- Design the part that links the elbow and wrist of a painting robot. The wrist's cables run inside; two 8 mm hoses are tied along the outside.
- Length between the two mating faces: 279 mm.
- Rear neighbour: a Ø124 hub with a centring spigot Ø83.97, 3 mm high, and twelve M5 threads on Ø110, the first at 15°.
- Front neighbour: a fork with a Ø118 end face, a recess Ø86 × 4 and eight M5 threads on Ø105, the first at 22.5°.
- Screws go in from the middle of the part, heads Ø8.5.
- Cable space: at least Ø60.
- Load at the rear end: 258 N m of bending and 56 N m of torque at worst.
- The arm has little torque to spare, so keep it light.
- It is sprayed with paint and wiped daily. 150 a year.

Both ends must be square and in line, since any error is multiplied at the gun. Turning flanges and tube from one piece of thick 6061-T6 tube gives that without welding, which would warp and soften the ends.

The barrel is Ø84 outside and Ø76.2 inside. Worst bending gives 258,000 / 18,800 mm³ ≈ 14 MPa and tilts the front end by less than 0.1°, so strength leaves plenty in hand. The front screws would allow Ø92: their heads reach in to a radius of 48.25 mm, and such a barrel with its 2 mm fillet ends at 48 mm. But it would see only 258,000 / 40,500 mm³ ≈ 6 MPa and bring the tube to 1.85 kg, more than a light arm should carry. Turned down to Ø84 between the flanges, the tube weighs 1.08 kg, which saves 0.77 kg.

Both flanges are 11 mm thick, Ø124 behind and Ø118 in front, like their neighbours. An M5 × 20 screw then has 9 mm of thread beyond. The rear has a recess Ø84 × 4 for the hub's spigot. The front has its own spigot, Ø85.97 and 3 mm high. Flange edges are chamfered 0.5 mm for the hands that wipe it. The holes are drilled on the mill, and the tube is painted with its end faces, recess and spigot masked, since paint would fill the spigots' 0.03 mm of play.

The part in FreeCAD (millimetres):

```python
"""Forearm tube."""

import math
import FreeCAD as App
import Part
from FreeCAD import Vector

FOREARM_L = 645
EDGE_BREAK = 0.5
FIT = 0.03
CLEAR = {3: 3.4, 4: 4.5, 5: 5.5, 6: 6.6, 8: 9, 10: 11, 12: 13.5}
HUB_FACE, TUBE_D, TUBE_BORE, TUBE_FLANGES, TUBE_FLANGE_T, TUBE_PCDS = -166, 84, 76.2, (124, 118), 11, (110, 105)
TUBE_REGISTERS = (84, 86)
FORK_L = 200
TUBE_L = FOREARM_L - FORK_L + HUB_FACE


def ring(pcd, count, start=0):
    return [(pcd / 2 * math.cos(a), pcd / 2 * math.sin(a)) for a in (math.radians(start + 360 * k / count) for k in range(count))]


def passing(z, points, size, depth):
    return [Part.makeCylinder(CLEAR[size] / 2, depth, Vector(x, y, z)) for x, y in points]


def turned(profile):
    """The body of revolution of (r, z) corners; a third number rounds that corner."""
    points = [Vector(p[0], 0, p[1]) for p in profile]
    section = Part.Face(Part.makePolygon(points + points[:1]))
    body = section.revolve(Vector(0, 0, 0), Vector(0, 0, 1), 360)
    for radius in sorted({p[2] for p in profile if len(p) > 2}):
        corners = [p for p in profile if len(p) > 2 and p[2] == radius]
        edges = [
            e for e in body.Edges
            if isinstance(e.Curve, Part.Circle)
            and any(abs(e.Curve.Radius - r) < 1e-4 and abs(e.Curve.Center.z - z) < 1e-4 for r, z, _ in corners)
        ]
        body = body.makeFillet(radius, edges)
    return body


def flange_rim(d, z0, z1):
    """The (r, z) corners of a turned rim with both edges broken."""
    return [(d / 2 - EDGE_BREAK, z0), (d / 2, z0 + EDGE_BREAK), (d / 2, z1 - EDGE_BREAK), (d / 2 - EDGE_BREAK, z1)]


TUBE_REAR = passing(0, ring(TUBE_PCDS[0], 12, 15), 5, TUBE_FLANGE_T)
TUBE_FRONT = passing(TUBE_L - TUBE_FLANGE_T, ring(TUBE_PCDS[1], 8, 22.5), 5, TUBE_FLANGE_T)
TUBE_PROFILE = [
    (TUBE_BORE / 2, 4),
    (TUBE_REGISTERS[0] / 2, 4),
    (TUBE_REGISTERS[0] / 2, 0),
    *flange_rim(TUBE_FLANGES[0], 0, TUBE_FLANGE_T),
    (TUBE_D / 2, TUBE_FLANGE_T, 2),
    (TUBE_D / 2, TUBE_L - TUBE_FLANGE_T, 2),
    *flange_rim(TUBE_FLANGES[1], TUBE_L - TUBE_FLANGE_T, TUBE_L),
    (TUBE_REGISTERS[1] / 2 - FIT / 2, TUBE_L),
    (TUBE_REGISTERS[1] / 2 - FIT / 2, TUBE_L + 2.5),
    (TUBE_REGISTERS[1] / 2 - 0.5, TUBE_L + 3),
    (TUBE_BORE / 2, TUBE_L + 3),
]

tube = turned(TUBE_PROFILE).cut(TUBE_REAR + TUBE_FRONT)

result = tube
Part.show(result)
```
